- Passes torque from a pinion low down to another pinion high up on the wheel's own axis, round a fixed tower in between.
- Datum: the wheel's axis; z 0 is its lower limit, in mm.
- Driving pinion: 12 teeth, module 0.3, 20°, shifted out by 0.3 module, 9 away; teeth reach from below z 0 to z 1.9. 18 N along the teeth, 6,500 rpm (the wheel 1,600), in grease.
- Tower on the axis: Ø7.2 at z 0, Ø6.8 at its top, z 3.7.
- Own steel pinion: 12 teeth of the same form, turned down to Ø3.8 between z 3.9 and 5.2, with a shoulder at z 5.2. It carries 0.13 N m.
- Also 9 away: a pinion of Ø6.24 above z 2. Overhead: a wheel from z 5.8.
- 50,000 a year; ratio 4 to 1.

With the input below the tower's top and the output above it, the wheel has to be a cup: 48 teeth on the brim and the pinion's seat in the roof.

The teeth are 1.5 mm wide. At 18 N they see about 18 / (1.5 × 0.3 × 0.38) = 105 MPa, which brass bears well. I turn the cup from C360 bar and hob the brim.

Its bore of 8 mm clears the tower by 0.4 mm at the brim. The wall is 1.2 mm thick, so the outside is 10.4 mm, and about 0.7 mm remains to the pinion alongside.

The roof is also 1.2 mm thick. It has a toothed hole, broached from a 3.2 mm bore and 0.04 mm tight, so the turned-down pinion is both pressed and keyed. The roof's underside stays 0.1 mm above the pinion's end, which leaves the thrust to the steel. The wheel's teeth are cut 0.04 mm thin for scatter in the axes.

The model, in CadQuery:

```python
"""Second wheel. A cup that covers the deck's tower, with the teeth on its brim."""

from math import acos, cos, pi, radians, sin, tan
import cadquery as cq

LEAD_IN = 0.3
MODULE, PINION, WHEEL, SHIFT = 0.3, 12, 48, 0.3
PRESSURE_ANGLE = 20
BACKLASH = 0.015
WHEEL_BACKLASH = 0.04
FIRST_WHEEL_H = 1.2
SECOND_WHEEL_H = 1.5
KEY_PRESS = 0.04
MIDDLE_STUB = 3.8
MIDDLE_PILOT = 3.2
CUP_D, CUP_BORE, CUP_H, CUP_ROOF = 10.4, 8, 5.2, FIRST_WHEEL_H


def tip_d(module, teeth, shift):
    return module * (teeth + 2 + 2 * shift)


def tooth_gaps(module, teeth, shift, thinning, height):
    """The gaps between involute teeth, with a tooth on +x."""
    angle, pitch_r = radians(PRESSURE_ANGLE), module * teeth / 2
    base_r, root_r = pitch_r * cos(angle), pitch_r - module * (1.25 - shift)
    start_r, end_r = max(base_r, root_r), tip_d(module, teeth, shift) / 2 + 0.1 * module
    mid_r = (2 * start_r + end_r) / 3
    thickness = module * (pi / 2 + 2 * shift * tan(angle)) - thinning

    def flank(r, side):
        roll = acos(min(base_r / r, 1))
        half_gap = pi / teeth - thickness / (2 * pitch_r) - (tan(angle) - angle) + (tan(roll) - roll)
        return r * cos(half_gap), side * r * sin(half_gap)

    gap = (
        cq.Workplane("XY")
        .moveTo(*flank(start_r, 1))
        .threePointArc(flank(mid_r, 1), flank(end_r, 1))
        .lineTo(end_r + module, 0)
        .lineTo(*flank(end_r, -1))
        .threePointArc(flank(mid_r, -1), flank(start_r, -1))
        .lineTo(*flank(root_r, -1))
        .lineTo(*flank(root_r, 1))
        .close()
        .extrude(height)
        .val()
    )
    return (
        cq.Workplane("XY")
        .polarArray(0, 180 / teeth, 360, teeth)
        .eachpoint(lambda loc: gap.moved(loc))
    )


def pinion_seat(stub, pilot, height):
    """The toothed hole in a wheel that its pinion's stub is pressed through."""
    gaps = tooth_gaps(MODULE, PINION, SHIFT, BACKLASH + KEY_PRESS, height)
    return (
        cq.Workplane("XY")
        .circle((stub - KEY_PRESS) / 2)
        .extrude(height)
        .cut(gaps)
        .union(cq.Workplane("XY").circle(pilot / 2).extrude(height))
    )


cup = cq.Workplane("XY").circle(CUP_D / 2).extrude(CUP_H).faces(">Z").edges().chamfer(LEAD_IN)
bore = cq.Workplane("XY").circle(CUP_BORE / 2).extrude(CUP_H - CUP_ROOF)

result = (
    cq.Workplane("XY")
    .circle(tip_d(MODULE, WHEEL, -SHIFT) / 2)
    .extrude(SECOND_WHEEL_H)
    .union(cup)
    .cut(bore)
    .cut(tooth_gaps(MODULE, WHEEL, -SHIFT, WHEEL_BACKLASH, SECOND_WHEEL_H))
    .cut(pinion_seat(MIDDLE_STUB, MIDDLE_PILOT, CUP_H))
)
```
